A 9.5 kg battery, 336 wide, 118 deep and 144 high, lies across the tail of a warehouse robot and is slid in from the rear. With the pack's centre as x = y = 0, y to the rear, and the tops of four M6 pillars at (±60, −43) and (±60, 41) as z = 0, the pack has grooves 24 wide and 5 deep over the pillar screws. A separate retainer behind it needs three M5 threads at x −40, 0 and 40, y 76. A platform skirt of radius 212 turns about y −277 and comes down to z 129, and leads crossing the robot must be held below it; the rear shell has an inner radius of 343.5 about y −237. Allow for 3 g of shock; 200 a year.

Floor, side lips and front wall come from one sheet of S235, 3 mm thick, laser-cut, bent and zinc plated. At 3 g the pack presses with only 280 N.

The side lips stand 338 mm apart, 1 mm clear of the pack on each side. Their rear ends flare out at 25°, so the pack finds its way in.

The front wall is 110 mm high and ends 19 mm below the skirt. Its 27 holes of 6 mm take the ties of the crossing leads. It stands 3 mm ahead of the pack, which leaves room for the ties' loops and for two rubber strips that the pack rests against.

Behind the pack the floor narrows to follow the round shell. It ends in a tongue with holes for three M5 clinch nuts. Low button heads on the pillars fit inside the pack's grooves.

CAD program (build123d, mm):

```python
"""Battery tray. Here y = 0 is the axis that the platform turns about, 277 ahead of the pack's centre; z = 0 is the tops of the pillars."""

import math
from build123d import *

BRACKET = 3
NOSE_PILLARS = (48, (-222, -308))
TIE_HOLE = 6
TIE_PITCH = 30
BATTERY = (336, 118, 144)
BATTERY_Y = 277
PILLARS = (60, (234, 318))
RETAINER_SCREWS = (-40, 0, 40)
RETAINER_Y = 353
BATTERY_PAD = (16, 90, 3)
CLEAR = {3: 3.4, 4: 4.5, 5: 5.5, 6: 6.6, 8: 9, 10: 11}
CLINCH = {3: (4.2, 6.3, 1.5), 4: (5.4, 7.9, 2), 5: (6.4, 8.7, 2), 6: (8.7, 11, 4)}  # shank, body, height
AFT = (0, 1, 0)
SIDES = (1, -1)


def sin(a): return math.sin(math.radians(a))


def cos(a): return math.cos(math.radians(a))


def tan(a): return math.tan(math.radians(a))


PILLAR_SPOTS, NOSE_PILLAR_SPOTS = ([(s * x, y) for s in SIDES for y in rows] for x, rows in (PILLARS, NOSE_PILLARS))


def strip(points, t, radii=None):
    """Section of a bent sheet that lies to the left of a line through points; inside radius t unless given."""
    pts = [Vector(*p) for p in points]
    ways = [(b - a).normalized() for a, b in zip(pts, pts[1:])]
    lefts = [Vector(-w.Y, w.X) for w in ways]
    edges = []
    for off in (0, t):
        here = pts[0] + lefts[0] * off
        for k, (a, b) in enumerate(zip(ways, ways[1:])):
            turn = math.degrees(math.atan2(a.cross(b).Z, a.dot(b)))
            inside = radii[k] if radii else t
            r = inside + t if turn > 0 else -inside
            centre = pts[k + 1] - a * (r * tan(turn / 2)) + lefts[k] * r
            start, middle, end = (centre - n * (r - off) for n in (lefts[k], (lefts[k] + lefts[k + 1]).normalized(), lefts[k + 1]))
            edges += [Edge.make_line(here, start), Edge.make_three_point_arc(start, middle, end)]
            here = end
        edges.append(Edge.make_line(here, pts[-1] + lefts[-1] * off))
    edges += [Edge.make_line(pts[k], pts[k] + lefts[k] * t) for k in (0, -1)]
    return facing_up(Face(Wire(edges)))


def facing_up(face):
    return face if face.normal_at().Z > 0 else -face


def outline(points):
    """A polygon; a third number rounds that corner."""
    face = facing_up(Face(Wire.make_polygon([p[:2] for p in points])))
    for p in points:
        if len(p) > 2:
            face = face.fillet_2d(p[2], [face.vertices().sort_by_distance((p[0], p[1], 0))[0]])
    return facing_up(face)


def bore(d, spots, plane=Plane.XY, depth=None):
    """Plain holes at spots on a plane: through all, or so deep behind it."""
    tools = [Solid.make_cylinder(d / 2, depth + 1 if depth else 2000, Plane(plane.from_local_coords((x, y, -(depth or 1000))), z_dir=plane.z_dir)) for x, y in spots]
    add(tools, mode=Mode.SUBTRACT)


BATTERY_WALL_Y = BATTERY_Y - BATTERY[1] / 2 - BATTERY_PAD[2]

half, front, back, lip = BATTERY[0] / 2 + 1 + BRACKET, BATTERY_WALL_Y - BRACKET, BATTERY_Y + BATTERY[1] / 2, 24
wall, end, (flare, flare_angle) = 110, front + 79, (16, 25)
with BuildPart() as tray:
    extrude(Pos(0, front + 10) * (Plane.XZ * strip([(-half, lip), (-half, 0), (half, 0), (half, lip)], BRACKET)), end - front - 10, dir=AFT)
    for s in SIDES:  # flared ends lead the pack in
        run = [(s * half, end), (s * half, end + 6), (s * (half + flare * sin(flare_angle)), end + 6 + flare * cos(flare_angle))]
        extrude(Pos(0, 0, 3 * BRACKET) * strip(run[::s], BRACKET), lip - 3 * BRACKET)
    extrude(Plane.YZ * strip([(front, wall), (front, 0), (front + 20, 0)], BRACKET), half - 20, both=True)  # the leads that cross the robot are tied to this wall
    bore(TIE_HOLE, [(k * TIE_PITCH, row * TIE_PITCH) for k in range(-4, 5) for row in (1, 2, 3)], Plane.XZ.offset(-front), BRACKET)
    extrude(outline([(-half + 10, end), (half - 10, end), (half - 10, back - 6, 8), (55, RETAINER_Y + 9, 20), (-55, RETAINER_Y + 9, 20), (-half + 10, back - 6, 8)]), BRACKET)
    bore(CLINCH[5][0], [(x, RETAINER_Y) for x in RETAINER_SCREWS])
    bore(CLEAR[6], PILLAR_SPOTS)

result = tray.part
```
